Please design the inlet of the planting cup. A picker drops a seedling plug into it from above, up to 120 times a minute, while the cup is moving. The plug is 31 mm square at its widest and may arrive 15 mm off the cup's axis in any direction.

The inlet is carried by a horizontal stainless plate, 4 mm thick, with a 58.2 mm hole on the axis. Below it stand two jaws that form a round mouth of 68 mm. Their top edge is 32 mm under the plate's lower face. Nothing else comes within 46 mm of the axis above the plate.

Wet compost, fertiliser and washing water are always there, and plugs must not hang up. One per machine, 300 machines a year.

A round, smooth inlet in a wet, corrosive place suits 304 stainless, spun from 1 mm sheet. At 300 a year a spinning former is repaid, where a set of press tools would not be.

The plug measures 44 mm across its corners. The mouth is 86 mm inside, so a plug can be (86 - 44) / 2 = 21 mm off the axis and still enter, against the 15 mm asked. Outside it reaches 44 mm from the axis, within the 46 mm allowed.

The wall slopes 28 degrees from vertical and then blends into a straight neck, 58 mm outside, which slips into the plate's 58.2 mm hole and is welded there. A narrow rim turned in at the bottom, with a 51 mm opening, would pass a plug only within (51 - 44) / 2 = 3.5 mm of the axis, while in the 56 mm neck it can come down (56 - 44) / 2 = 6 mm off. Such a rim would be a 2.5 mm ledge on which plugs can hang up and wet compost gathers. So rim and bend, the lowest 3 mm, are trimmed off after spinning and the edge is deburred; the neck ends open at 56 mm, well inside the jaws' 68 mm mouth. The funnel is 43 mm high.

The part in OpenSCAD (millimetres):

```openscad
// Funnel. The origin is on the cup's axis, 8 mm under the plate's lower face and 3 mm under the funnel's foot; z points up.

$fn = 192;

t = 1;  // sheet
FUNNEL_MANDREL = [[28, 3], [28, 18, 6], [43, 46]];  // from the open foot, where rim and bend are trimmed off after spinning

function polar(p, r, angle) = p + r * [cos(angle), sin(angle)];

function arc(p, r, from, to, steps = 16) =
    [for (k = [0 : steps]) polar(p, r, from + (to - from) * k / steps)];

// A sheet spun over a mandrel with an upright foot, one outward bend (x, y, radius) and a flared rim.
module spun(t, mandrel) {
    foot = mandrel[0];
    bend = mandrel[1];
    rim = mandrel[2];
    r = bend[2];
    flare = atan2(rim[0] - bend[0], rim[1] - bend[1]);  // from the axis
    centre = [bend[0] + r, bend[1] - r * tan(flare / 2)];

    rotate_extrude()
        polygon(concat(
            [foot],
            arc(centre, r, 180, 180 - flare),
            [rim, polar(rim, t, -flare)],
            arc(centre, r - t, 180 - flare, 180),
            [foot + [t, 0]]
        ));
}

spun(t, FUNNEL_MANDREL);
```
